- Keeps cardboard dust out of the wiring chamber of a robot's wrist, between the body and a screwed cover.
- Outlines are three circles joined by their tangents: one at the datum, the swing axis, and two toward the rear. Sizes in mm.
- Cover: has a recess 1 deep, of radius 29 at (0, 0) and 11 at (-156, ±18). Inside it the cover is hollow, of radius 24 at (0, 0) and 8 at (-148, ±16).
- Body: flat face against the recess. Its chamber opens with radius 26 at (0, 0) and 8 at (-156, ±18).
- Cover and body meet metal to metal outside the recess; the screws lie there too.
- The cover is opened for service now and then.
- 1,000 a year.

Because the cover seats on metal, the gap for the seal is always 1 mm, however hard the screws are tightened. A soft sheet suits that. Foam 1.5 mm thick is squeezed by a third, which closes the joint without bowing the cover.

The outer edge follows the recess 0.2 mm inside it, so the gasket drops in and locates itself. The opening follows the cover's hollow, 1 mm larger all round, so the cover backs the foam everywhere. At the front this leaves a band 3.8 mm wide, of which 2.8 mm presses on the body's face beside the chamber.

It needs no screw holes, as the screws are outside the recess. The shape is one closed ring with a plain outline, which a simple steel-rule die cuts from foam strip.

The model, in build123d:

```python
"""Wiring gasket."""

import math
from build123d import *

def polar(r, angle, about=(0, 0)):
    return (about[0] + r * math.cos(math.radians(angle)), about[1] + r * math.sin(math.radians(angle)))


def grown(circles, by):
    return [(u, v, r + by) for u, v, r in circles]


GASKET_T = 1.5
GASKET_LAND = 3
WIRE_POCKET = [(0, 0, 26), (-156, 18, 8), (-156, -18, 8)]
COVER_HOLLOW = [(0, 0, 24), (-148, 16, 8), (-148, -16, 8)]
WIRE_RECESS = [grown(WIRE_POCKET, GASKET_LAND)]


def spot(axis, level, u=0, v=0):
    """The point at level along an axis, with u and v along the two others."""
    point = [u, v]
    point.insert("XYZ".index(axis[-1]), level)
    return Vector(*point)


def way(side):
    return spot(side, -1 if side[0] == "-" else 1)


def seat(side, level, u=0, v=0):
    """A place whose z points to that side."""
    return Plane(spot(side, level, u, v), x_dir=(0, 1, 0) if side[-1] == "X" else (1, 0, 0), z_dir=way(side)).location


def tangents(circles, grow=0):
    """For each circle of an outline: where the outline meets it, the middle of its arc, where it leaves, and its radius."""
    pairs = zip(circles, circles[1:] + circles[:1])
    normals = [math.degrees(math.atan2(b[1] - a[1], b[0] - a[0]) - math.acos((a[2] - b[2]) / math.dist(a[:2], b[:2]))) for a, b in pairs]
    arcs = []
    for (u, v, r), before, after in zip(circles, normals[-1:] + normals, normals):
        sweep = (after - before) % 360 if r >= 0 else -((before - after) % 360)
        arcs.append((*(polar(r + grow, before + sweep * k, (u, v)) for k in (0, 0.5, 1)), r + grow))
    return arcs


def outline(axis, level, circles, grow=0):
    """The sketch of an outline, square to an axis."""
    if len(circles) == 1:
        return Face(Wire.make_circle(circles[0][2] + grow, Plane(seat(axis[-1], level, *circles[0][:2]))))
    arcs, edges = tangents(circles, grow), []
    for (start, middle, end, r), following in zip(arcs, arcs[1:] + arcs[:1]):
        if r:
            edges.append(Edge.make_three_point_arc(*(spot(axis, level, *p) for p in (start, middle, end))))
        edges.append(Edge.make_line(spot(axis, level, *end), spot(axis, level, *following[0])))
    return Face(Wire(edges))


def slab(axis, start, end, circles, mode=Mode.ADD):
    """Extrudes an outline along an axis."""
    extrude(outline(axis, start, circles), abs(end - start), dir=spot(axis, end - start).normalized(), mode=mode)


recess = WIRE_RECESS
openings = [grown(COVER_HOLLOW, 1)]

with BuildPart() as sheet:
    for shape in recess:
        slab("Z", 0, GASKET_T, grown(shape, -0.2))
    for shape in openings:
        slab("Z", 0, GASKET_T, shape, Mode.SUBTRACT)

result = sheet.part
```
